Inside the steel head of a lotion pump, a hidden piece leads lotion from the rod to the spout and carries the hand's push. Heights are from the head's rim.

- Steel head: 25.5 mm inside, domed inside to +26.5 mm at the centre.
- Rod, of PP: an 8 mm shank up to +5.6 mm, then a taper from 7.4 to 7.26 mm, ending at +13.6 mm, with a 0.15 mm bead at +7.6 mm.
- A 4 mm valve ball rests in the rod, centred at +9.6 mm. It must lift 1 to 2 mm and stay in.
- Spout: a 5.5 mm steel tube, level at +18.5 mm, its end on the axis. That end has a 2.5 mm notch, and a 0.2 mm barb 1.6 mm along. Behind the barb a 5.1 mm groove runs for 1 mm, then ramps back to 5.5 mm over 1 mm more. It must not turn or come out.
- When pressed, a 22.5 mm steel sleeve rises inside to +13.7 mm, with a 12 mm hole in its top. A fixed cap reaches +4.6 mm on the axis.
- Loads: 150 N down, 11 bar inside. No glue; 200,000 a year.

A single PP moulding seals to rod and spout by press fits. Its boss grips the rod's taper by 0.1 mm a side, with a groove for the bead, and stops 1 mm above the cap. Boss and outer liner both bear on the dome, so the push goes straight down.

The liner keeps head and sleeve apart, with at least 0.3 mm of room round the sleeve. A straight band, 4 mm high and 0.15 mm a side oversize, grips the head.

The spout's socket seals with 0.06 mm a side, less than the rod's fit because here the plastic alone takes the strain. A flat in the chamber catches the barb. One peg does two jobs: it stops the ball after 1.5 mm, and it stands in the spout's notch so that the tube cannot turn. The socket's barrel clears the sleeve by 0.55 mm.

A 9 mm gap in the liner leaves a flat on the web for the gate, 0.6 mm clear of the steel.

CAD program (CadQuery, mm):

```python
"""Head insert. Leads from the stem to the spout, which also pins it in the shell. Origin: the middle of the head's rim.
Names in _Z are heights above the counter, with the pump at rest."""

from math import radians, sqrt, tan
import cadquery as cq

WALL = 1.2
ROOT_R = 0.3
DRAFT_ANGLE = 0.5
DRAFT = tan(radians(DRAFT_ANGLE))
DECK = 1.6  # the chamber's roof, and the deck of the fixed cap
GRIP = 0.1  # interference a side of the sealing press fits
RING, RING_W = 0.15, 1.2  # the beads that lock those fits
PLAY = 0.15  # running clearance a side
LEAD_IN = 0.4
GATE_FLAT = 0.6  # room for a gate's vestige on a rim that fits in a bore
SHEET = 0.5  # drawn shells
RIM_Z = 138.5
SLEEVE_D = 22.5
HEAD_Z, HEAD_D, HEAD_H, DOME_R, HEAD_R = 156.5, 26.5, 27, 30, 1.5
SPOUT_D = 5.5
SPOUT_UP = 18.5
BARB_L, BARB_H, GROOVE_L, RAMP_L = 1.6, 0.2, 1, 1  # on the spout's inner end
SPOUT_GRIP, SOCKET_WALL = 0.06, 1.5  # less than GRIP, since the PP alone takes the strain
TOP_H = 9
STROKE = 11
GASKET_SQUEEZED = 1
CAP_GAP = 1
STEM_END_D = 7.4
STEM_GRIP_L = 8
INSERT_SETBACK, INSERT_BAND, INSERT_GRIP = 0.5, 4, 0.15  # the straight band grips the head shell
BOSS_D, CHAMBER_D, PEG_D, LINER_GAP = 9.6, 6.6, 1.8, 9  # in the insert
BALL_D = 4
BALL_LIFT = 1.5
OUTLET_DOWN = 4
HOUSING_Z = RIM_Z + GASKET_SQUEEZED  # underside of the pump housing's flange
CAP_Z = HOUSING_Z + TOP_H  # underside of the cap's deck
BOSS_Z = CAP_Z + DECK + CAP_GAP + STROKE  # underside of the insert's boss
STEM_TOP_Z = BOSS_Z + STEM_GRIP_L
STEM_RING_Z = BOSS_Z + STEM_GRIP_L / 4
OUTLET_Z = STEM_TOP_Z - OUTLET_DOWN


def section(*corners):
    """Half section to revolve, from corners (r, z)."""
    return cq.Workplane("XZ").polyline(corners).close()


def dome(radius, inset):
    """The head, its dome set in from the outer face."""
    ball = cq.Workplane("XY", origin=(0, 0, HEAD_H - DOME_R)).sphere(DOME_R - inset)
    return (
        cq.Workplane("XY")
        .circle(radius)
        .extrude(HEAD_H)
        .intersect(ball)
        .faces("%CYLINDER")
        .edges(">Z")
        .fillet(HEAD_R - inset)
    )


def stem_at(z):
    """Radius of the stem's tapered top at a height."""
    return STEM_END_D / 2 - DRAFT * (z - BOSS_Z)


def bead(r, z, height):
    """Corners, going up, of a locking bead on a wall of radius r."""
    return (r, z - RING_W / 2), (r + height, z), (r, z + RING_W / 2)


def spout_plane(out):
    """Across the spout, so far out from the head's axis."""
    return cq.Plane(origin=(-out, 0, SPOUT_UP), xDir=(0, 1, 0), normal=(-1, 0, 0))


def spout_socket():
    """The room for the spout in the insert: lead-in, seal, and the neck that the barb snaps through."""
    neck, clear, mouth = SPOUT_D / 2 - BARB_H, SPOUT_D / 2 + GRIP, HEAD_D / 2 - SHEET - LEAD_IN
    seal, start, ramp = SPOUT_D / 2 - SPOUT_GRIP, BARB_L - GRIP, BARB_L + GROOVE_L
    bore = section((0, start), (neck, start), (neck, ramp), (seal, ramp + RAMP_L), (seal, mouth - LEAD_IN),
                   (clear, mouth), (clear, HEAD_D), (0, HEAD_D)).revolve(360, (0, 0, 0), (0, 1, 0))
    # The section's height runs along z, which is the way out of the spout's plane
    return cq.Workplane(obj=bore.val().moved(cq.Location(spout_plane(0))))


outer, inner, boss = HEAD_D / 2 - SHEET + INSERT_GRIP, SLEEVE_D / 2 + 2 * PLAY, BOSS_D / 2
foot, step, roof = BOSS_Z - HEAD_Z, STEM_TOP_Z - HEAD_Z, SPOUT_UP + SPOUT_D / 2
mouth, lean = stem_at(BOSS_Z) - GRIP, DRAFT * HEAD_H
peg_end = OUTLET_Z + BALL_D / 2 + BALL_LIFT - HEAD_Z

# Liner, which keeps the steel of head and sleeve apart
liner = section((inner, SPOUT_UP), (inner + lean, INSERT_SETBACK), (outer - lean, INSERT_SETBACK),
                (outer, SPOUT_UP - INSERT_BAND / 2), (outer, SPOUT_UP + INSERT_BAND / 2),
                (outer - lean, HEAD_H), (inner + lean, HEAD_H)).revolve(360, (0, 0, 0), (0, 1, 0))

# Boss, cored from above
core = (
    section((0, foot), (boss, foot), (boss + lean, SPOUT_UP), (boss, HEAD_H), (boss - WALL + lean, HEAD_H),
            (boss - WALL, roof + DECK), (0, roof + DECK))
    .revolve(360, (0, 0, 0), (0, 1, 0))
    .edges(cq.selectors.NearestToPointSelector((0, 0, roof + DECK)))
    .fillet(ROOT_R)
)

# Liner and boss both bear on the dome
above = (
    cq.Workplane("XY", origin=(0, 0, SPOUT_UP + INSERT_BAND))
    .circle(HEAD_D)
    .extrude(HEAD_H)
    .cut(dome(outer, SHEET))
)
liner, core = liner.cut(above), core.cut(above)

# Web between them, and the barrel for the spout
web = cq.Workplane("XY", origin=(0, 0, SPOUT_UP)).cylinder(WALL, inner + lean)
barrel = cq.Workplane(spout_plane(0)).circle(SPOUT_D / 2 + SOCKET_WALL).extrude(inner + lean)
insert = (
    liner.union(core)
    .union(web)
    .edges("%CIRCLE")
    .filter(lambda e: abs(e.Center().z - SPOUT_UP) < WALL)
    .fillet(ROOT_R)
    .union(barrel)
)

# Gap in the liner, where a flat on the web keeps the gate's vestige off the shell
gap_end = LINER_GAP / 2 + HEAD_H * tan(radians(2 * DRAFT_ANGLE))
for way in (1, -1):
    near, far = SPOUT_UP + way * WALL / 2, SPOUT_UP + way * (WALL / 2 + HEAD_H)
    gap = (
        cq.Workplane("XZ", origin=(0, outer, 0))
        .polyline([(-LINER_GAP / 2, near), (LINER_GAP / 2, near), (gap_end, far), (-gap_end, far)])
        .close()
        .extrude(LINER_GAP / 2, both=True)
    )
    insert = insert.cut(gap)
insert = insert.cut(
    cq.Workplane("XZ", origin=(0, HEAD_D / 2 - SHEET - GATE_FLAT, 0)).rect(HEAD_D, 4 * HEAD_H).extrude(-HEAD_D)
)

# Taper socket for the stem
insert = insert.cut(
    section((0, foot), (mouth + LEAD_IN / 2, foot), (mouth, foot + LEAD_IN),
            *bead(stem_at(STEM_RING_Z) - GRIP, STEM_RING_Z - HEAD_Z, RING),
            (stem_at(STEM_TOP_Z) - GRIP, step), (0, step)).revolve(360, (0, 0, 0), (0, 1, 0))
)

# Chamber, with a flat that the spout's barb catches on, and the peg that stops the outlet ball
flat = -BARB_L - DRAFT * (roof - step)
flat_half = sqrt((CHAMBER_D / 2) ** 2 - flat**2)
chamber = (
    cq.Workplane("XY", origin=(0, 0, step))
    .moveTo(flat, -flat_half)
    .threePointArc((CHAMBER_D / 2, 0), (flat, flat_half))
    .close()
    .extrude(roof - step, taper=DRAFT_ANGLE)
)
peg = section((0, peg_end), (PEG_D / 2, peg_end), (PEG_D / 2 + lean, roof),
              (0, roof)).revolve(360, (0, 0, 0), (0, 1, 0))
insert = insert.cut(chamber).union(peg).cut(spout_socket())

result = insert
```
